The base carries a bench-top robot head on a pedestal and keeps it standing. Datum: the neck's vertical axis, x to the side, y to the rear.

- Two pedestal walls stand on it, with M3 threads in their lower edges at (±28, −20) and (±28, 52).
- M3 screws from above hold a circuit board at (±18, −29) and (±18, 53), a stop-button housing at (−90, −94) and (−46, −94), and a cable clip at (−5, −68).
- M6 bench bolts pass at (±75, ±62.5).
- Four rubber feet, 20 mm across and 3 mm high, are glued underneath. No screw head may stand below the underside.
- Unbolted, it must not tip with the 1.5 kg head held 106 mm off the axis in any direction. The rest, base included, weighs at least 2.1 kg.
- Bolted, it takes 13 N m sideways.
- Room: 220 × 260 mm. Indoor use, 20 a year.

Standing safely decides the outline. At 194 × 232 mm the feet can sit at ±86 and ±105, 11 mm in from the edges. The held head then tips with 1.5 × (106 − 86) = 30 kg mm, while the rest resists with 2.1 × 86 = 181 kg mm.

The plate is 6.35 mm 6061, laser-cut and anodised black. Its weight helps: 19.4 × 23.2 × 0.635 cm × 2.7 g/cm³ = 0.77 kg, low down. The thickness also gives the M3 screws from above a full thread straight through, with no nuts underneath.

The wall screws come from below in countersinks 6.8 mm wide, so the underside stays flat. The bench holes are 6.6 mm, which leaves the M6 bolts some play on the grid. Corners are rounded to 2 mm.

The model, in build123d:

```python
"""Base plate."""

from build123d import *

BASE_W, BASE_T, BASE_BACK = 194, 6.35, 116
BASE_FRONT = -BASE_BACK
BENCH_BOLTS = [(x, y) for x in (-75, 75) for y in (-62.5, 62.5)]  # M6 on a bench's 25 mm grid, for work above the neck's rated torque
SINK_D = 6.8  # ISO 10642 M3
PEDESTAL_HALF, PEDESTAL_FRONT, PEDESTAL_BACK = 32, -38, 70
WALL_T = 8
WALL_X = PEDESTAL_HALF - WALL_T / 2
WALL_SCREWS = [(s * WALL_X, y) for s in (1, -1) for y in (PEDESTAL_FRONT + 18, PEDESTAL_BACK - 18)]
STOP_AT = (-68, -94)
STOP_SCREWS = [(STOP_AT[0] + x, STOP_AT[1]) for x in (-22, 22)]
GROMMET_X = {"pitch servo": 4, "stop": -10}
P_CLIP_Y = -68
P_CLIP_REACH = 9
POWER_BOARD_Y = 12
POWER_BOARD_HOLES = [(x, y) for x in (-18, 18) for y in (-41, 41)]
Z = Vector(0, 0, 1)
FROM_BASE = (Align.CENTER, Align.CENTER, Align.MIN)


def pegs(starts, way, d, length, mode=Mode.ADD):
    with Locations(*[Plane(start, z_dir=way) for start in starts]):
        Cylinder(d / 2, length, align=FROM_BASE, mode=mode)


def holes(starts, way, d, depth):
    pegs(starts, way, d, depth, Mode.SUBTRACT)


def countersunk(starts, way, d, head, depth):
    holes(starts, way, d, depth)
    with Locations(*[Plane(start, z_dir=way) for start in starts]):
        Cone(head / 2, d / 2, (head - d) / 2, align=FROM_BASE, mode=Mode.SUBTRACT)


def level(points, z):
    return [(x, y, z) for x, y in points]


def prism(plane, outline, amount, radius=0):
    with BuildPart() as part:
        with BuildSketch(plane) as view:
            Polygon(*outline, align=None)
            if radius:
                fillet(view.vertices(), radius)
        extrude(amount=amount, dir=plane.z_dir)
    return part.part


def power_board_posts():
    return [(x, y + POWER_BOARD_Y) for x, y in POWER_BOARD_HOLES]


def base_threads():
    return power_board_posts() + STOP_SCREWS + [(GROMMET_X["pitch servo"] - P_CLIP_REACH, P_CLIP_Y)]


with BuildPart() as base:
    add(prism(Plane.XY, [(-BASE_W / 2, BASE_FRONT), (BASE_W / 2, BASE_FRONT), (BASE_W / 2, BASE_BACK), (-BASE_W / 2, BASE_BACK)], BASE_T, 2))
    countersunk(level(WALL_SCREWS, 0), Z, 3.4, SINK_D, BASE_T)
    holes(level(base_threads(), 0), Z, 3, BASE_T)
    holes(level(BENCH_BOLTS, 0), Z, 6.6, BASE_T)

result = base.part
```
